- Carries five electrical units, 1.8 kg together, above the battery of an orchard robot; 25 robots a year.
- Datum: middle of the bay. x runs forward, y to the side, z up from the shelf's upper face.
- Steel bulkheads stand at x = -140 and 140.
- Each unit is held by two M5 × 16 screws driven from above through its 3 mm foot, with no access below. They stand at (±93, -65), (-108, 85), (-32, 85), (27, 112), (103, 112), (-4, 45), (124, 45), (-48, 142) and (38, 142).
- The battery's top lies at z = -21. The battery is drawn out toward +y, and is lifted 6 mm on the way, while its inner end is still under the screws at y = 85 to 142.
- Two upright tabs, 30 wide and 3 thick, stand on the shelf at x = ±85, y = 187 to 190. They hold the battery's end, with up to 100 N.
- Side walls stand about 340 mm from the middle; hands and leads come past the shelf's edges.

This is a floor between two bulkheads, and a flat plate is enough. I use 3 mm S235, laser-cut to 280 × 380 mm and welded in at both ends.

The 380 mm come from the tabs: the edge lies flush with their outer faces at y = 190. Some 150 mm then stay open to each side wall for hands and for the leads that climb from the battery.

Nobody can hold a nut underneath, so each of the ten screws gets an M5 rivet nut in a 7 mm hole, with a small countersink that lets its head lie flush under the unit's foot. The nuts reach 8 mm below the plate, and the screws' tips 16 - 3 - 3 = 10 mm. From the underside at z = -3 to the battery there are 18 mm, so 8 mm remain, and 2 mm while the battery is lifted. An M5 × 20 screw would strike it then.

Even at five times their weight the units and the plate's own 2.5 kg bring only 210 N: 210 × 280 / 8 on 570 mm³ is 13 MPa. It needs no folded edge.

Hands and the battery's leads pass the two free edges, at y = -190 and 190. Square, as the laser leaves them, they could cut skin and chafe the leads, so both are rounded by 0.5 mm, above and below, before the shelf is welded in. The tabs, 3 mm thick, still stand on 2.5 mm of flat, and their weld fills the rest.

The part in FreeCAD (millimetres):

```python
"""Power shelf. Over the battery; hands reach all that stands on it through hatches in the side walls.
Here z = 0 is the shelf's underside; its upper face, the brief's datum, lies at z = 3."""

import FreeCAD as App
import Part
from FreeCAD import Vector

PLATE_T = 3
BAY_REAR = -180
BAY_FRONT = 100
POWER_SHELF_HALF = 190
BAY_X = (BAY_REAR + BAY_FRONT) / 2
POWER_UNITS = {"Traction controller": ((170, 100, 55), 7, (0, -65)), "Contactor": ((60, 55, 50), 3, (-70, 85)), "Fuse holder": ((60, 26, 30), 2, (65, 112)), "Bus bar": ((112, 30, 30), 8, (60, 45)),
               "Fuse box": ((70, 26, 30), 3, (-5, 142))}
RIVET_NUT = {4: (6, 2, 9), 5: (7, 3, 11), 6: (9, 3, 13)}  # body, sheet and length as set
SIDES = (-1, 1)


def block(x, y, z):
    return Part.makeBox(x[1] - x[0], y[1] - y[0], z[1] - z[0], Vector(x[0], y[0], z[0]))


def drill(shape, d, depth, places):
    """Holes that run down from each place."""
    return shape.cut([Part.makeCylinder(d / 2, depth, p - Vector(0, 0, depth)) for p in places])


def rivet_holes(shape, d, places):
    """Holes for a piece's rivet nuts, each with a seat for the small head."""
    body, sheet, _ = RIVET_NUT[d]
    shape = drill(shape, body, sheet + 0.5, places)
    return shape.cut([Part.makeCone(body / 2, body / 2 + 0.5, 0.5, p - Vector(0, 0, 0.5)) for p in places])


def unit_screws(size):
    return [(s * (size[0] / 2 + 8), 0) for s in SIDES]


def unit_holes(units):
    return [(x + dx, y + dy) for size, _, (x, y) in units.values() for dx, dy in unit_screws(size)]


plate = block((BAY_REAR - BAY_X, BAY_FRONT - BAY_X), (-POWER_SHELF_HALF, POWER_SHELF_HALF), (0, PLATE_T))
free_edges = [e for e in plate.Edges if abs(e.Vertexes[0].X - e.Vertexes[-1].X) > 1]
plate = plate.makeFillet(0.5, free_edges)  # the free edges, which hands and the battery's leads pass
plate = rivet_holes(plate, 5, [Vector(x, y, PLATE_T) for x, y in unit_holes(POWER_UNITS)])

result = plate
Part.show(result)
```
